This gear swings a robot's thumb. It sits on the end of the thumb's shaft and also tells the controller when the thumb is at its home position. Datum: the axis, in the face toward the home switch; z away from the switch, y toward the shaft's flat.

- Shaft: 5 mm, with a flat 0.5 mm deep over its last 7 mm.
- Driving gear: module 0.5, 36 teeth, 20°, 3 mm wide, from z = 0 to 3 mm, at 18 mm centre distance. The ratio is 1:1.
- Torque 0.1 N m rated, 0.2 N m at most, both ways.
- A magnet, 2 mm across and 1 mm thick, at radius 6.6 mm and −48° from x, flush with or below the face. The switch is 1 mm away.
- It must come off the shaft for repair.
- 10 a year, indoors.

Centre distance and ratio fix the teeth: 36 of module 0.5 on an 18 mm pitch circle. At 0.2 N m they carry 0.2 / 0.009 = 22 N. Over a 3 mm face this bends a tooth with about 40 MPa, which free-cutting brass stands easily, and brass doesn't disturb the magnet. The blank is turned and broached, and the teeth are hobbed on its bore so that they run true to the shaft. They are cut 0.05 mm thin for backlash.

The D bore takes the torque. A hub of 10 mm diameter and 4 mm length stands on the side away from the switch. An M2 set screw, 3 mm long, goes through it onto the flat, ends flush with the hub, and makes the gear removable.

The magnet's hole is 2.1 mm wide and 1.2 mm deep, so the magnet lies 0.2 mm below the face. At that radius the hole fits between hub and tooth roots.

CAD program (FreeCAD, mm):

```python
"""Thumb gear."""

import math
import FreeCAD as App
import Part
from FreeCAD import Vector

THUMB_RANGE = (-15, 80)
BEARING = 5, 11, 5  # 685 ZZ
SHAFT_FLAT = 0.5
MODULE, TEETH, BACKLASH, GEAR_FACE, GEAR_L, GEAR_HUB, GEAR_SCREW_Z = 0.5, 36, 0.05, 3, 7, 10, 5
GEAR_ANGLE = 33  # from straight behind the thumb's axis to its motor
MAGNET_D = 2
MAGNET_SINK = 1.2
GEAR_MAGNET_R = 6.6


def sin(degrees):
    return math.sin(math.radians(degrees))


def cos(degrees):
    return math.cos(math.radians(degrees))


def tan(degrees):
    return math.tan(math.radians(degrees))


BREAK = 0.3  # chamfer on turned pieces
SET_SCREW = 2
MAGNET_HOLE = MAGNET_D + 0.1
HUB_PLAY = 0.02


def d_bore(d, length):
    """A broached bore for a shaft with a flat."""
    flat = Part.makeBox(d, d, length, Vector(-d / 2, d / 2 - SHAFT_FLAT, 0))
    return Part.makeCylinder(d / 2, length).cut(flat)


GEAR_BORE = BEARING[0] + HUB_PLAY
GEAR_MAGNET = GEAR_MAGNET_R * cos(THUMB_RANGE[0] - GEAR_ANGLE), GEAR_MAGNET_R * sin(THUMB_RANGE[0] - GEAR_ANGLE)


def gear(module=MODULE, teeth=TEETH, face=GEAR_FACE):
    """Involute spur gear, pressure angle 20 degrees."""
    pitch = module * teeth / 2
    base, root, tip = pitch * cos(20), pitch - 1.25 * module, pitch + module

    def flank(tooth, side, radius):
        press = math.acos(min(base / radius, 1))
        half = (math.pi * module / 2 - BACKLASH) / (2 * pitch) + tan(20) - math.radians(20) - math.tan(press) + press
        angle = tooth * 360 / teeth + side * math.degrees(half)
        return Vector(radius * cos(angle), radius * sin(angle), 0)

    edges = []
    for tooth in range(teeth):
        edges += [
            Part.Arc(*[flank(tooth, -1, radius) for radius in (root, pitch, tip)]).toShape(),
            Part.LineSegment(flank(tooth, -1, tip), flank(tooth, 1, tip)).toShape(),
            Part.Arc(*[flank(tooth, 1, radius) for radius in (tip, pitch, root)]).toShape(),
            Part.LineSegment(flank(tooth, 1, root), flank(tooth + 1, -1, root)).toShape(),
        ]
    return Part.Face(Part.Wire(edges)).extrude(Vector(0, 0, face))


hub = Part.makeCylinder(GEAR_HUB / 2, GEAR_L - GEAR_FACE, Vector(0, 0, GEAR_FACE))
hub = hub.makeChamfer(BREAK, [e for e in hub.Edges if e.CenterOfMass.z > GEAR_L - 0.01])

piece = gear().fuse(hub).removeSplitter()
piece = piece.cut(d_bore(GEAR_BORE, GEAR_L))
piece = piece.cut(Part.makeCylinder(SET_SCREW / 2, GEAR_HUB, Vector(0, 0, GEAR_SCREW_Z), Vector(0, 1, 0)))
piece = piece.cut(Part.makeCylinder(MAGNET_HOLE / 2, MAGNET_SINK, Vector(*GEAR_MAGNET, 0)))

result = piece
Part.show(result)
```
